- Spacer on the wing screw that clamps a tile saw's depth setting.
- Datum: outer face of the clamped bracket, which has a 6.4 mm slot for the screw.
- Inward from there: bracket 2 mm, strap 2 mm, then a thread right through 9.1 mm of aluminium, with 9 mm of free space behind it.
- Outward: this part, two washers 12 mm across and 3.2 mm thick together, then the screw's head.
- Screw: M6 x 40. It should hold in at least 9 mm of aluminium thread.
- The wings sweep a radius of 15.5 mm. A casting 10 mm from the axis stands 2 mm proud of the datum, and gloved fingers need some 20 mm behind the wings.
- Clamping force: about 1,000 N.
- 30,000 a year, used wet.

The length is the only size that needs thought. Bracket, strap and washers take 7.2 mm of the 40 mm screw. With less than 18.8 mm of sleeve the screw's head would stand under 20 mm out from the casting, too close for gloved fingers; with more than 23.8 mm the screw would lose its 9 mm of thread. At 22 mm it reaches 10.8 mm in, so it fills all 9.1 mm of thread and its tip stands 1.7 mm out behind, in free space. The head is then 23.2 mm out from the casting.

The outside is 12 mm, the same as the washers, and reaches 2.8 mm past the slot on each side. The bore of 7 mm passes the screw freely. The clamping force presses the section with only 1,000 / 75 = 13 MPa, so mild steel S235 is plenty.

That makes it a length of stock precision tube: sawn, tumbled to take off the burrs, and zinc plated against the water.

The part in CadQuery (millimetres):

```python
"""Sleeve."""

import cadquery as cq

SLEEVE_D = 12
SLEEVE_BORE = 7
SLEEVE_L = 22

result = (
    cq.Workplane("XY")
    .circle(SLEEVE_D / 2)
    .circle(SLEEVE_BORE / 2)
    .extrude(SLEEVE_L)
)
```
